A chamber lid hangs on four pivots and must settle flat on its rubber seal. The pivots are placed only within 0.1 mm, so the two front ones need at least 0.5 of freedom in every direction across the pin. We want a bush that gives it: two per chamber, 24 a year.

The bush stays in the eye of an aluminium link. The eye is 11.5 H7 and 5.3 long, and opens into a recess on the far side. Through it passes a steel shoulder, 7.98 across and 8 long, which stands on the lid's edge and ends in a 12 mm head. Link and lid are 2.35 apart and must not rub.

Forcing the handle with the links blocked puts about 450 N on each bush. Otherwise it carries a quarter of a 13 kg lid, swinging 74°. No grease, please. The chamber is baked at 100 °C.

The bore follows from the freedom asked for. It is turned to 9.2 and closes by about 0.1 as the bush is pressed in, which leaves (9.1 - 7.98)/2 = 0.56 each way round the shoulder.

PEEK runs dry on steel and keeps its press fit through a 100 °C bake. The body is 11.58 across for the 11.5 eye, with a 0.3 chamfer to start it. At 450 N the mean pressure is 450/(8 x 5.3) = 11 MPa, low for PEEK even though a loose pin bears on a narrow strip.

A flange 15 across and 2 thick fills most of the 2.35 gap and keeps link and lid apart. The whole bush is 7.3 long on an 8 mm shoulder, so the screw tightens on metal and leaves 0.7 of end play for the bush to turn and shift.

The model, in OpenSCAD:

```openscad
// Floating bush.

$fn = 96;

LEAD_IN = 0.3;
PLASTIC_PRESS = 0.08;
// the lid's front corners float in it, so that the lid settles flat on its seal
SEAT = 11.5;
BORE = 9.2;
BUSH_L = 5.3;
BUSH_FLANGE = 15;
BUSH_FLANGE_T = 2;

module bush() {
    seat_r = (SEAT + PLASTIC_PRESS) / 2;
    rotate_extrude()
        polygon([
            [BORE / 2, -BUSH_L],
            [seat_r - LEAD_IN, -BUSH_L],
            [seat_r, -BUSH_L + LEAD_IN],
            [seat_r, 0],
            [BUSH_FLANGE / 2, 0],
            [BUSH_FLANGE / 2, BUSH_FLANGE_T],
            [BORE / 2, BUSH_FLANGE_T]
        ]);
}

bush();
```
